Scrap in a granulator is cut again and again until it falls through the screen under the rotor. Sizes are from the rotor axis.

- Knives sweep a radius of 127.
- Two ribs carry the screen on a seat of radius 135, at 141 to 151 either side of the middle. The chamber walls are 304 apart.
- The deck's opening is 260 from front to rear, between 57 and 73 below the axis. The screen rises through it, and no gap there may pass more than the holes do.
- Flanges that hold the screen join its outside 74 to 80 below the axis, front and rear. They reach out under the deck to 143 from the axis, and leave 0.8 below it.
- Regrind must pass a 10 mm round-hole sieve, at up to 60 kg/h.
- The bin may be taken out while the rotor still turns, so no finger may get through.
- Wedged scrap presses down with 4,500 N.
- It is lifted out and cleaned at each colour change.
- 200 a year.

Round holes of 8 keep the regrind below the 10 mm sieve and stop a finger. There are 408, in staggered rows 11.3 apart with a pitch of 13, which leaves webs of 5 in every direction and some 205 cm² of open area.

The sheet is 5 thick S235 with an inner radius of 130. It runs 3 outside the knives and rests on the ribs' seat of 135. Holes and outline are laser cut in the flat and the blank is then rolled, which is much simpler than drilling a curve.

The arc spans 140°. Its ends rise through the deck's opening, and the sheet passes the opening's edges by nearly 8 at the top and 16 at the bottom. A slot that wide would pass flat chips that no hole does, but the flanges shut it from below: they reach 13 under the deck and leave only 0.8. The arc also makes the sheet a trough about 90 deep, which carries the 4,500 N from rib to rib.

The holes stop 140.5 from the middle and 46° from the bottom. Ribs and flange welds therefore meet solid metal. The length of 302 leaves 1 at each wall.

CAD program (build123d, mm):

```python
"""Screen."""

from math import degrees
from build123d import *

SCREEN_R, SCREEN_T, SCREEN_ARC, SCREEN_HOLE, SCREEN_PITCH = 130, 5, 70, 8, 13  # the holes pass no finger
SCREEN_ROWS, SCREEN_COLUMNS, SCREEN_ROW_PITCH = range(-9, 10), 22, 11.3
CRADLE_X = 151


def screen_row(k):
    """Where the holes of row k lie along x; odd rows are staggered."""
    count = SCREEN_COLUMNS - k % 2
    return [(n - (count - 1) / 2) * SCREEN_PITCH for n in range(count)]


middle = SCREEN_R + SCREEN_T / 2
with BuildPart() as p:
    with BuildSketch(Plane.XY.rotated((-90 - SCREEN_ARC, 0, 0))):
        with Locations((0, middle)):
            Rectangle(2 * CRADLE_X, SCREEN_T)
    revolve(axis=Axis.X, revolution_arc=2 * SCREEN_ARC)
    with Locations([Rot(degrees(k * SCREEN_ROW_PITCH / middle), 0, 0) * Pos(x, 0, -middle) for k in SCREEN_ROWS for x in screen_row(k)]):
        Cylinder(SCREEN_HOLE / 2, 2 * SCREEN_T, mode=Mode.SUBTRACT)

result = p.part
```
